- Sits between a divider's sliding post and its adjusting nut, and passes the nut's push to the post.
- Datum: the side of the post, which is round, 8 mm in diameter, with a 4.2 mm hole across it for the screw.
- An M4 screw runs through. Its axis is 4.7 mm in front of the leg's face, which the collar must not rub.
- On the far side turns the nut. Its bearing face is flat out to 6.8 mm diameter, and its finger wheel starts 8 mm further on.
- The leg's edge comes up to 4 mm past the datum beside the wheel. Fingers need about 9 mm between edge and wheel.
- Push: 4 to 6 N while setting, 410 N when jammed.
- Yearly need: 20,000. Oily, dusty, sometimes damp.

A nut turning directly on the post would rub on a round side. This sleeve gives it a flat, square face instead. At 410 N the pressure on that face is about 18 MPa.

Length follows from the fingers: 6 mm puts the wheel 14 mm from the post, so about 10 mm stays free beside the leg. The outside is 8.4 mm, which leaves 0.5 mm to the leg's face. The 4.2 mm bore lets it shift only 0.1 mm on the screw, so it can't reach the leg that way.

It is turned, drilled and parted from 11SMnPb30 bar with both faces square, then nickel plated. The outer edges have 0.3 mm chamfers. Nothing fastens it; the screw and its two neighbours keep it in place.

The model, in FreeCAD:

```python
"""Collar."""

import FreeCAD as App
import Part
from FreeCAD import Vector

EDGE = 0.3  # broken edges
BORE = 4.2  # in guide post and collar
COLLAR_D, COLLAR_L = 8.4, 6

collar = Part.makeCylinder(COLLAR_D / 2, COLLAR_L)
rims = [e for e in collar.Edges if isinstance(e.Curve, Part.Circle)]
collar = collar.makeChamfer(EDGE, rims)
collar = collar.cut(Part.makeCylinder(BORE / 2, COLLAR_L + 2, Vector(0, 0, -1)))

result = collar
Part.show(result)
```
